The hub passes a holding brake's torque from a loose friction disc to the motor shaft.
- Shaft: 18.012 mm seat, 10 mm long, between a 22 mm shoulder in front and a retaining ring behind. A key, 4 mm wide, stands 1.5 mm out of the seat.
- Friction disc: hot-pressed phenolic. Its boss is 38 mm across, and its bore will be moulded to the hub's outline with 0.12 mm of play in width. It must slide along the hub freely.
- Torque: 3.8 N m, both ways.
- Assembly: the disc comes from the rear and meets the hub out of sight, while someone turns the shaft by hand.
- Volume: 20,000 a year.

A short toothed ring with the same outline over nearly all its length suits powder pressing: spline, keyway and chamfers come out of the die, and only the bore is sized afterwards. Cutting the teeth one by one would cost more at this volume.

Ten teeth, 4.6 mm wide, stand between 28 and 32 mm diameter. The torque makes about 250 N at 15 mm radius, or 25 N a tooth, which is gentle on the phenolic. It also leaves about 2.7 mm of wall in the disc's boss.

Sintered steel dislikes being stretched, so the press fit is only 0.012 mm and the key drives. The keyway lies under a tooth, where 5.2 mm of wall remains.

The rear ends of the teeth are chamfered by 0.8 mm, so the disc finds its way on when the shaft is turned.

CAD program (build123d, mm):

```python
"""Brake hub."""

from build123d import *

LEAD_IN = 0.5
SLOT_R = 0.3
HUB_KEY = (4, 8, 2.5, 1.8)
KEY_PLAY = 0.1
SPLINES = 10
SPLINE_ROOT_D = 28
SPLINE_TIP_D = 32
SPLINE_W = 4.6
SPLINE_LEAD = 0.8
HUB_SEAT_D = 18
HUB_L = 10
PUNCH_LAND = 0.2


def level(z):
    return Plane.XY.offset(z)


def keyed_bore(d, key):
    width, *_, room = key
    with BuildSketch() as sketch:
        Circle(d / 2)
        with Locations((0, (d / 2 + room) / 2)):
            RectangleRounded(width + KEY_PLAY, d / 2 + room, SLOT_R)
    return sketch.sketch


def spline(radial=0, flank=0, z=0):
    """The hub's outline, grown by radial in its radii and by flank on each side of a tooth."""
    with BuildSketch(level(z)) as sketch:
        Circle(SPLINE_ROOT_D / 2 + radial)
        with PolarLocations(SPLINE_TIP_D / 2 - SPLINE_W / 2 + radial, SPLINES, 90):
            RectangleRounded(SPLINE_W, SPLINE_W + 2 * flank, LEAD_IN)
    return sketch.sketch


def hub_blank():
    """The hub without its bore; its teeth are chamfered at the end that meets the disc."""
    with BuildPart() as blank:
        extrude(spline(), HUB_L - SPLINE_LEAD)
        loft([spline(-PUNCH_LAND, -PUNCH_LAND, HUB_L - SPLINE_LEAD), spline(-PUNCH_LAND - SPLINE_LEAD, -PUNCH_LAND - SPLINE_LEAD, HUB_L)], ruled=True)
    return blank.part


with BuildPart() as hub:
    add(hub_blank())
    extrude(keyed_bore(HUB_SEAT_D, HUB_KEY), HUB_L, mode=Mode.SUBTRACT)

result = hub.part
```
